- Middle section of a small servo's body. It joins two plastic covers and takes heat from the motor. 300,000 a year.
- Datum: underside of the body, at its centre; x runs towards the output.
- Passes a 40.5 × 20.5 mm bracket opening.
- Cover rims at heights 7.1 and 27.7, 38 × 18 mm inside, each sealed by a 0.6 mm cord ring.
- Motor: 16 mm can, axis at x −9.9, height 3.1 to 24.1. It makes 1.7 W for good and about 18 W for 2 s.
- Gear deck: plate 36.6 × 16.6 mm, underside at 25.3, upper edge at 28.6. It must be located sideways.
- Circuit board: x −1.6 to 18, 15.9 mm wide, upper face at 10.2, to be stopped from rising.
- Four 2 mm screws on 35 × 15 mm run through from cover to cover.
- Gets hosed down.

Heat and a constant cross-section both point to an aluminium extrusion, sawn to length, milled at the ends and anodised. The die gives the 40 × 20 mm outside, 1.85 mm walls along the board's chamber and a 16.2 mm cradle for the motor, open to that chamber, which leaves 0.1 mm a side for glue.

The screw ports are 2.2 mm and open inward through 1.3 mm slits, so the die needs no separate thin core for each.

Four ribs run along the chamber. Milled back to height 10.2, they stop the board, and their upper ends help to carry the deck.

Milling also cuts a lip 1 mm high at each end, 37.8 × 17.8 mm, which centres the cover with 0.1 mm of play and holds its ring. A rebate of 36.8 × 16.8 mm from height 25.3 locates the deck. It leaves the upper lip only 0.5 mm thick, and round the screw ports at the corners both lips are down to 0.3 mm, so those edges need care in milling and handling.

The part in build123d (millimetres):

```python
"""Middle case."""

import math
from build123d import *

LENGTH = 40
WIDTH = 20
CORNER_R = 1.3
SLIP = 0.1
SLEEVE_LOW, SLEEVE_TOP = 7.2, 27.6
LIP_H = 1.0
RIM_T = 1.0  # the covers' wall at the lips
LIP_L, LIP_W, LIP_R = LENGTH - 2 * (RIM_T + SLIP), WIDTH - 2 * (RIM_T + SLIP), 1.4
LIP_END, LIP_TOP = SLEEVE_LOW - LIP_H, SLEEVE_TOP + LIP_H
SCREW_PITCH_X, SCREW_PITCH_Y = 35, 15
SCREW_HOLE_D = 2.2
SCREW_BOSS_R = 1.8
SCREWS = [(sx * SCREW_PITCH_X / 2, sy * SCREW_PITCH_Y / 2) for sx in (1, -1) for sy in (-1, 1)]
OUTPUT_X = 10
CENTRE_X = OUTPUT_X - 11
MOTOR_X = CENTRE_X - 8.9
EDGE_BREAK = 0.15
REBATE_L, REBATE_W, REBATE_R = 36.8, 16.8, 1.5
DECK_TOP = 26.5
DECK_T = 1.2
DECK_LOW = DECK_TOP - DECK_T
MOTOR_D = 16
SLEEVE_WALL = 1.85
CHAMBER_FAR_X, PORT_SLIT = -6, 1.3
STOP_XS, STOP_W, STOP_H = (4, 13.2), 1.2, 0.9
BOARD_Z = 9.2
BOARD_T = 1.0


def level(z):
    return Plane.XY.offset(z)


def corner_blocks(z, reach):
    """Four blocks that fill the corners of the case, rounded about the screws."""
    with BuildSketch(level(z)) as blocks:
        with GridLocations(SCREW_PITCH_X + 4, SCREW_PITCH_Y + 4, 2, 2):
            RectangleRounded(4 + 2 * reach, 4 + 2 * reach, reach)
    return blocks.sketch


def sleeve_section():
    """The extrusion: motor cradle, chamber, open screw ports and four ribs that stop the board."""
    near, side = LENGTH / 2 - SLEEVE_WALL, WIDTH / 2 - SLEEVE_WALL
    with BuildSketch() as void:
        with Locations(((near + CHAMBER_FAR_X) / 2, 0)):
            RectangleRounded(near - CHAMBER_FAR_X, 2 * side, 0.5)
        with Locations((MOTOR_X, 0)):
            Circle(MOTOR_D / 2 + SLIP)
        add(corner_blocks(0, SCREW_BOSS_R + 0.1), mode=Mode.SUBTRACT)
        with Locations(*[(x, way * side) for x in STOP_XS for way in (-1, 1)]):
            RectangleRounded(STOP_W, 2 * STOP_H, 0.4, mode=Mode.SUBTRACT)
        for x, y in SCREWS:
            with Locations((x, y)):
                Circle(SCREW_HOLE_D / 2)
                Rectangle(3, PORT_SLIT, math.degrees(math.atan2(-math.copysign(1, y), -math.copysign(1, x))), (Align.MIN, Align.CENTER))
    with BuildSketch() as profile:
        RectangleRounded(LENGTH, WIDTH, CORNER_R)
        add(void.sketch, mode=Mode.SUBTRACT)
    return profile.sketch


with BuildPart() as sleeve:
    extrude(sleeve_section().moved(Location((0, 0, LIP_END))), amount=LIP_TOP - LIP_END)
    # Lips that centre the covers and carry their rings
    with BuildSketch(level(LIP_END), level(SLEEVE_TOP)):
        Rectangle(LENGTH, WIDTH)
        RectangleRounded(LIP_L, LIP_W, LIP_R, mode=Mode.SUBTRACT)
    extrude(amount=LIP_H, mode=Mode.SUBTRACT)
    ends = sleeve.faces().sort_by(Axis.Z)
    chamfer(ends[0].outer_wire().edges() + ends[-1].outer_wire().edges(), EDGE_BREAK)
    # The ribs are cut back to the board's upper face
    with BuildSketch(level(LIP_END)):
        with Locations(*[(x, 0) for x in STOP_XS]):
            Rectangle(2 * STOP_W, WIDTH - 2 * SLEEVE_WALL)
    extrude(amount=BOARD_Z + BOARD_T - LIP_END, mode=Mode.SUBTRACT)
    # Rebate that seats and locates the deck
    with BuildSketch(level(DECK_LOW)):
        RectangleRounded(REBATE_L, REBATE_W, REBATE_R)
    extrude(amount=LIP_TOP - DECK_LOW, mode=Mode.SUBTRACT)

result = sleeve.part
```
